The middle housing of a 200 W servo motor holds the stator and joins the two end pieces. Stations are mm from its front face; angles run anticlockwise from the right, seen from the rear.

- End pieces: spigots 73 js6 at 0 and 72 js6 at 32.5, each 2 long; a 2 mm dowel at each end on an 80 circle at 292.5°, 4.5 deep.
- Stator: 72.94 across, from 2.5 to 20.5, set by a 2 mm pin at the top at 7. Peak torque 1.91 N m; 36 W of heat.
- Four M3 screws pass right through on an 83 circle from 30°; four more enter the rear by 7, from 60°.
- Top: a 7.4 mm cable sleeve at 27.5, with M2 screws 8.2 to each side.
- Room: 80 square, less space for 10 mm screw heads and their key on a 90 circle at 45°.
- Yearly need: 20,000.

Everything except the bores and the drilled holes has one section from end to end, so the frame is an extruded 6063-T6 profile, sawn and bored. It conducts the stator's heat well, and unlike a casting it has no draft to machine away.

The profile's raw bore is 70 mm. It is opened to 73 for the stator and the front spigot, and to 72 behind station 20.5. The 0.5 mm step stops the stator. Walls are 3.5 mm at the stator and 4 mm at the rear, enough thread for the M2 screws.

Four 4 mm passages for the long screws come with the profile, which saves drilling 32.5 mm deep through walls of about 2 mm. The rear screws get tapped holes 8.5 mm deep. Each corner is recessed to 25 mm from the middle with a 7 mm radius, almost centred on the mounting screw, so 6.7 mm stays free round its axis.

CAD program (build123d, mm):

```python
"""Frame. Its front face is at z = 0, with z to the rear and y up.

Names that end in _Z are distances behind the motor's mounting face, which lies FRAME_Z in front of the frame.
"""

import math
from build123d import *

SIZE = 80
RECESS, RECESS_R, LOBE_R = 25, 7, 3  # the corner recesses give a key room at the mounting screws
FRAME_Z = 11.5
BRACKET_Z = 44
CAST_R = 1
LEAD_IN = 0.4
M2, M3 = 2, 3
TIE_CIRCLE, TIE_ANGLE, COVER_SCREW_ANGLE = 83, 30, 60
COVER_THREAD = 8.5
DOWEL_D, DOWEL_CIRCLE, DOWEL_ANGLE = 2, 80, 292.5  # one in each end of the frame clocks the end pieces
DOWEL_DEPTH = 4.5
SHEETS = 36
SHEET_T = 0.5
STACK_Z, STACK_L = 14, SHEETS * SHEET_T
STACK_END_Z = STACK_Z + STACK_L
STATOR_D = 73
KEY_PIN_Z = 18.5
FRAME_L, FRAME_RAW_BORE, FRAME_REAR_BORE, TIE_VOID_D = BRACKET_Z - FRAME_Z, 70, 72, 4
POWER_Z = 39
POWER_SCREW_X = 8.2
LEAD_HOLE = 7.5
BOTTOM = (Align.CENTER, Align.CENTER, Align.MIN)


def polar(r, angle):
    return r * math.cos(math.radians(angle)), r * math.sin(math.radians(angle))


def circle_of(d, count, start=0):
    return [polar(d / 2, start + k * 360 / count) for k in range(count)]


TIES = circle_of(TIE_CIRCLE, 4, TIE_ANGLE)
COVER_SCREWS = circle_of(TIE_CIRCLE, 4, COVER_SCREW_ANGLE)
DOWEL = polar(DOWEL_CIRCLE / 2, DOWEL_ANGLE)


def body_outline(plane=Plane.XY, inset=0):
    """The square with four recessed corners."""
    with BuildSketch(plane) as outline:
        Rectangle(SIZE - 2 * inset, 2 * (RECESS - inset))
        Rectangle(2 * (RECESS - inset), SIZE - 2 * inset)
        fillet(outline.vertices().filter_by(lambda v: abs(abs(v.X) - abs(v.Y)) > 1), LOBE_R - inset)
        fillet(outline.vertices().filter_by(lambda v: abs(abs(v.X) - abs(v.Y)) < 1), RECESS_R + inset)
    return outline.sketch


def section(points, rounded=(), radius=CAST_R):
    """A half section through the z axis, from (radius, z) corners; those listed by index are rounded."""
    with BuildSketch(Plane.XZ) as half:
        Polygon(*points, align=None)
        for k in rounded:
            fillet(half.vertices().sort_by_distance((*points[k], 0))[0], radius)
    return half.sketch


FRAME_BORE = [(STATOR_D / 2 + LEAD_IN, 0), (STATOR_D / 2, LEAD_IN), (STATOR_D / 2, STACK_END_Z - FRAME_Z), (FRAME_REAR_BORE / 2, STACK_END_Z - FRAME_Z),
              (FRAME_REAR_BORE / 2, FRAME_L - LEAD_IN), (FRAME_REAR_BORE / 2 + LEAD_IN, FRAME_L)]


def frame_profile():
    with BuildSketch() as profile:
        add(body_outline())
        Circle(FRAME_RAW_BORE / 2, mode=Mode.SUBTRACT)
        with Locations(*TIES):
            Circle(TIE_VOID_D / 2, mode=Mode.SUBTRACT)
    return profile.sketch


with BuildPart() as frame:
    extrude(frame_profile(), FRAME_L)
    revolve(section([(0, 0), *FRAME_BORE, (0, FRAME_L)]), Axis.Z, mode=Mode.SUBTRACT)
    with Locations(*[(x, y, FRAME_L - COVER_THREAD) for x, y in COVER_SCREWS]):
        Cylinder(M3 / 2, COVER_THREAD, align=BOTTOM, mode=Mode.SUBTRACT)
    with BuildSketch(Plane.XZ):
        with Locations((0, POWER_Z - FRAME_Z)):
            Circle(LEAD_HOLE / 2)
            with GridLocations(2 * POWER_SCREW_X, 0, 2, 1):
                Circle(M2 / 2)
    extrude(amount=-SIZE / 2, mode=Mode.SUBTRACT)
    with BuildSketch(Plane.XZ):  # for the pin that clocks the stator
        with Locations((0, KEY_PIN_Z - FRAME_Z)):
            Circle(DOWEL_D / 2)
    extrude(amount=-SIZE / 2, mode=Mode.SUBTRACT)
    with Locations((*DOWEL, 0), (*DOWEL, FRAME_L - DOWEL_DEPTH)):
        Cylinder(DOWEL_D / 2, DOWEL_DEPTH, align=BOTTOM, mode=Mode.SUBTRACT)

result = frame.part
```
